A toy robot's right shoulder swings on the body, and the arm spreads within it. This is its rear half. Datum: where the swing axis (sideways) crosses the spread axis (fore and aft). Sizes in mm.

- Front half: meets on the upright plane through the swing axis; joined at 19.2 out, 22.4 up, and at 26 in on the axis.
- Body: side wall 20.4 in; bearing rib from 29.5 to 30.7 in; bores 26.5.
- Swing drive: a 6 square entering from 40 in, two corners on the joint plane. Leads pass 9 above and below the axis.
- Arm: a barrel of radius 18.2, 32.6 wide, with a 12.5 hole in its rear end; it spreads 10 to 60° from upright, which is 1 to 51° from square to the swing axis, as that rises 9° outward. Its drive's 6 square reaches 16.3 behind the datum and slips at 0.35 N m.
- A child pulls 20 N at the fingertips, 180 away: 3.6 N m.
- 100,000 a year.

The pull at the fingertips tries to lever the shoulder out of the body. I carry it on a hollow hub of 26 mm with a 1.8 mm wall. Closed with the front half, that tube sees about 5 MPa, which ABS bears easily. A 30 mm flange runs behind the body's rib and stops the arm from being pulled out.

The part is injection moulded and pulled backwards. Because the swing drive's square has corners on the joint plane, each half holds a plain V with no undercut.

Inside the ball, a 12 mm boss starts 10.3 mm behind the datum. It is the arm's pivot, and its square socket takes the spread drive. The socket runs on into the dome, so the boss isn't a thick lump.

A slot, 16.6 mm deep from the joint plane, lets the barrel turn with 0.3 mm beside it. The screws' heads sit in wells on this rear side, one in the fin and one in the hub. Two shallow rings mark the dome.

The model, in CadQuery:

```python
"""Right shoulder rear."""

import math
import cadquery as cq


def both(half):
    """A closed outline from its half (u, v, corner) on the + side; points on the centre line count once."""
    return [*half, *((-p[0], *p[1:]) for p in reversed(half) if p[0])]


def tan(angle):
    return math.tan(math.radians(angle))


SHOULDER_HUB = 40  # how far in from the spread axis the nose lies
BACK = cq.Plane((0, 0, 0), (-1, 0, 0), (0, 1, 0))  # the seam, looking into the half
SIDE = cq.Plane((SHOULDER_HUB, 0, 0), (0, -1, 0), (-1, 0, 0))  # the hub's nose, looking in
SWING = cq.Plane((0, 0, 0), (0, -1, 0), (0, 0, -1))  # (radius, along the swing axis)
WALL = 1.8
DRAFT = 1
RIB_DRAFT = 0.6
FIT = 0.1
LEAD_IN, SNUG = 0.3, 0.02  # chamfer of seats and spigots; clearance a side of what carries a drive
SHOULDER_FACE = 20  # from the spread axis in to the ball's flat face
HUB_D, HUB_NOSE, HUB_FLANGE = 26, 13, (30, 7, 8.8)  # diameters of tube and nose; the flange's diameter and its faces, measured from the nose
BALL = [(0, -20.6), (23.1, -20.6, 2), (26.4, -5, 45), (21, 17, 17), (0, 20)]  # (radius, along the swing axis)
DOME_AT, DOME_R, DOME_RIM, DOME_TOP = (1.4, 2), 20.5, 18.4, 30
DOME_MARKS = [((5, 14), 10.5), ((13.5, 5.5), 6.5)]
FIN, FIN_HALF = [(-8, 22), (11, 29, 25), (26.2, 25.6, 4.3), (15.5, 10.5), (0, 10.5)], 9
SLOT, SLOT_HALF = [(-16.2, -40), (-16.2, -4), (32, 17), (32, -40)], 16.6
SPREAD_HUB_D = 12
SCREW_D, SCREW_WELL, SCREW_SPIGOT, SCREW_SEAT = 2, 4.1, 3.5, 2.4
SPIGOT = 1.2
SHOULDER_SCREWS = [(19.2, 22.4), (-26, 0)]
CASE_HALF = 10
SQUARE = 6
HUB_CABLE = 9  # from the axis


def filleted(points, inset):
    """For each corner (u, v) or (u, v, radius) of a convex, counter-clockwise outline set in by inset: where its fillet starts, the corner, where the fillet ends, and its radius."""
    spots = [cq.Vector(p[0], p[1]) for p in points]
    ways = [(b - a).normalized() for a, b in zip(spots, spots[1:] + spots[:1])]
    corners = []
    for p, spot, u, v in zip(points, spots, ways[-1:] + ways[:-1], ways):
        spot = spot + cq.Vector(-u.y - v.y, u.x + v.x) * (inset / (1 + u.dot(v)))
        r = max(p[2] - inset, 0.3) if p[2:] else 0
        back = r * math.tan(u.getAngle(v) / 2)
        corners.append((spot - u * back, spot, spot + v * back, r))
    return corners


def outline(corners, plane, h=0.0, crowned=False):
    """Those corners as a wire at height h; crowned makes parabolas of the long arcs."""
    placed = [(*(plane.toWorldCoords((p.x, p.y, h)) for p in corner[:3]), corner[3]) for corner in corners]
    edges = []
    for (a, spot, b, r), (c, *_) in zip(placed, placed[1:] + placed[:1]):
        if r:
            edges.append(cq.Edge.makeBezier([a, spot, b]) if crowned and r > 8 else cq.Edge.makeTangentArc(a, spot - a, b))
        edges.append(cq.Edge.makeLine(b, c))
    return cq.Wire.assembleEdges(edges)


def stepped(points, levels, plane):
    """An outline carried through levels (height, inset), with flat sides and conical corners."""
    wires = [outline(filleted(points, inset), plane, h) for h, inset in levels]
    return cq.Workplane(obj=cq.Solid.makeLoft(wires, True))


def upright(at):
    """A workplane (radius, height) through the axis that stands on the seam at (u, v)."""
    return cq.Workplane("XY", origin=(-at[0], 0, at[1])).transformed(rotate=(0, 37, 0))


def turned(profile, at):
    """A revolve of corners (radius, height) that start and end on the axis."""
    return upright(at).polyline(profile).close().revolve(360, (0, 0, 0), (0, 1, 0))


def post(at, d, h0, h1):
    """A round post of diameter d at h0; it widens toward h1 by the draft."""
    return turned([(0, h0), (d / 2, h0), (d / 2 + (h1 - h0) * tan(RIB_DRAFT), h1), (0, h1)], at)


def block(u0, u1, v, h0, h1):
    return (
        cq.Workplane(BACK)
        .workplane(offset=h0)
        .center((u0 + u1) / 2, 0)
        .rect(u1 - u0, 2 * v)
        .extrude(h1 - h0, taper=RIB_DRAFT)
    )


def drum(d, x0, x1):
    """A cylinder on the x axis, measured from the hub's nose, for a half that is pulled along y, with drafted ends."""
    cylinder = cq.Workplane(SIDE).workplane(offset=x0 - 1).circle(d / 2).extrude(x1 - x0 + 2)
    return cylinder.intersect(block(x0 - SHOULDER_HUB, x1 - SHOULDER_HUB, d, -2, d))


def square():
    half = SQUARE / 2 + SNUG
    return [(-half, -half, 0.4), (half, -half, 0.4), (half, half, 0.4), (-half, half, 0.4)]


def dome(t):
    """A round post up to its rim, crowned by a part of a sphere."""
    rise = DOME_TOP - DOME_RIM
    sphere = (DOME_R**2 + rise**2) / 2 / rise
    centre, sphere, r = DOME_TOP - sphere, sphere - t, DOME_R - t
    angle = math.asin(r / sphere)
    rim, middle, top = [(sphere * math.sin(a), centre + sphere * math.cos(a)) for a in (angle, angle / 2, 0)]
    foot = -(2 + t)
    return (
        upright(DOME_AT)
        .moveTo(0, foot)
        .lineTo(r + (rim[1] - foot) * tan(DRAFT), foot)
        .lineTo(*rim)
        .threePointArc(middle, top)
        .close()
        .revolve(360, (0, 0, 0), (0, 1, 0))
    )


def shoulder_skin(t):
    profile = outline(filleted(both(BALL), t)[:len(BALL)], SWING, crowned=True)
    ball = cq.Workplane(SWING).add(profile).toPending().revolve(360, (0, 0, 0), (0, 1, 0))
    ball = ball.intersect(block(t - SHOULDER_FACE, 40, 40, -3, 40))
    fin = stepped(
        FIN[::-1],
        [(-(1 + t), t), (FIN_HALF - 3 - t / 2, t + 0.4), (FIN_HALF - 1 - t * 0.8, t + 1.1), (FIN_HALF - t, t + 2.4)],
        BACK,
    )
    long = SHOULDER_HUB - SHOULDER_FACE + 1
    if t:
        hub = drum(HUB_D - 2 * t, HUB_FLANGE[2], long + 3)
    else:
        hub = drum(HUB_NOSE, 0, HUB_FLANGE[1] + 1).union(drum(*HUB_FLANGE)).union(drum(HUB_D, HUB_FLANGE[1] + 1, long))
    return ball.union(dome(t)).union(fin).union(hub)


# the half shell, with the bosses that stand in its room
room = shoulder_skin(WALL)
for at in SHOULDER_SCREWS:
    room = room.cut(post(at, SCREW_WELL + 2.2, -3, 60))
shell = shoulder_skin(0).intersect(cq.Workplane(BACK).rect(200, 200).extrude(50)).cut(room)

# socket, clearance hole and well of each screw
seat_r, hole_r, well_r = SCREW_SPIGOT / 2 + FIT, (SCREW_D + 0.3) / 2, SCREW_WELL / 2
screw_hole = [
    (0, -0.1),
    (seat_r + LEAD_IN + 0.1, -0.1),
    (seat_r, LEAD_IN),
    (seat_r, SPIGOT),
    (hole_r, SPIGOT),
    (hole_r, SCREW_SEAT),
    (well_r, SCREW_SEAT),
    (well_r + (70 - SCREW_SEAT) * tan(RIB_DRAFT), 70),
    (0, 70),
]
for at in SHOULDER_SCREWS:
    shell = shell.cut(turned(screw_hole, at))

# shoulder openings
slot = cq.Workplane(BACK).workplane(offset=-4).polyline(SLOT).close().extrude(SLOT_HALF + 4, taper=RIB_DRAFT)
hub_square = stepped(square(), [(-0.1, -LEAD_IN - 0.1), (LEAD_IN, 0), (10, 0)], SIDE).rotate((0, 0, 0), (1, 0, 0), 45)
cables = cq.Workplane(SIDE).workplane(offset=5).pushPoints([(0, HUB_CABLE), (0, -HUB_CABLE)]).circle(2).extrude(5)
shell = shell.cut(slot).cut(hub_square).cut(cables)

# the spread hub and its square socket, which tapers as the output's square does
face, floor = CASE_HALF + 0.3, DOME_TOP - WALL - 0.6
shell = shell.union(post((0, 0), SPREAD_HUB_D, face, 40).intersect(dome(WALL / 2)))
shell = shell.cut(
    stepped(
        square(),
        [(face - 0.1, -LEAD_IN - 0.1), (face + LEAD_IN, 0), (floor, (floor - face - LEAD_IN) * tan(0.55))],
        BACK,
    )
)

for at, d in DOME_MARKS:
    ring = cq.Workplane(BACK).workplane(offset=15).center(*at).circle(d / 2).circle(d / 2 - 0.7).extrude(17)
    shell = shell.cut(ring.cut(dome(0.4)))

result = shell
```
